- Rubbing ring in the wrist of a teaching arm, where a hand is rolled by finger and must stay as set.
- Datum: the shoulder on the rod, where 5 mm steps down to a 3.94 mm journal. The collar bears on it.
- The hand's back face is 4.4 mm from the datum. A 4 × 1.5 mm O-ring goes between collar and hand, squeezed about 20 %, and pushes with about 20 N.
- When the slide closes, the collar lands on a fixed bush, 7.25 mm outside with a 6 mm bore.
- Collar and O-ring turn with the hand; the rod does not.
- Roll drag wanted: 0.01 to 0.04 N m, smooth, without grease.
- Indoor use, in plain view.
- 10 a year.

Smooth dry rubbing on steel points to acetal, and a ring this small is quickest turned from rod.

The O-ring sets the length. A 20 % squeeze takes its 1.5 mm section to 1.2 mm, and 4.4 − 1.2 leaves 3.2 mm for the collar.

The outside is 7 mm. That equals the O-ring's own outside diameter, so the ring is backed over nearly its full width. It also covers the bush's 6 mm bore, so the collar stops the slide, and stays within the 7.25 mm nose.

The bore is 4.1 mm, free on the 3.94 mm journal. With 0.15 mm chamfers the collar bears on the rod's shoulder between 4.4 and 5 mm diameter, about 4.4 mm². At 20 N that is 4.5 MPa, which acetal carries at finger speed.

The model, in build123d:

```python
"""Wrist collar."""

from build123d import *

WRIST_AT = 108           # elbow axis to the wrist frame, slide closed, 4 1/4 in
WRIST_L = 25.4           # wrist frame to the hand frame on the crossbar's back, 1 in
LEAD_IN = 0.5
BUSH_END = 129
SMALL_BREAK = 0.15
COLLAR_D = 7
COLLAR_HOLE = 4.1
RING_GAP = 1.2                                   # between collar and hand: squeezes the roll ring 20 %
HAND_AT = WRIST_AT + WRIST_L
COLLAR_L = HAND_AT - BUSH_END - RING_GAP
UP = (Align.CENTER, Align.CENTER, Align.MIN)


def half_section(points):
    """The section of a turned piece, from (radius, z) corners."""
    with BuildSketch(Plane.XZ) as section:
        with BuildLine():
            Polyline(*points, close=True)
        make_face()
    return section.sketch


def bore_section(d, z0, z1, lead=LEAD_IN):
    """The section of a through bore with a lead-in at both mouths."""
    r = d / 2
    return half_section([(0, z0), (r + lead, z0), (r, z0 + lead), (r, z1 - lead), (r + lead, z1), (0, z1)])


def end_edges(part, axis):
    """The edges of the two outermost faces along an axis."""
    groups = part.edges().group_by(axis)
    return groups[0] + groups[-1]


with BuildPart() as collar:
    Cylinder(COLLAR_D / 2, COLLAR_L, align=UP)
    chamfer(end_edges(collar, Axis.Z), SMALL_BREAK)
    revolve(bore_section(COLLAR_HOLE, 0, COLLAR_L, SMALL_BREAK), Axis.Z, mode=Mode.SUBTRACT)

result = collar.part
```
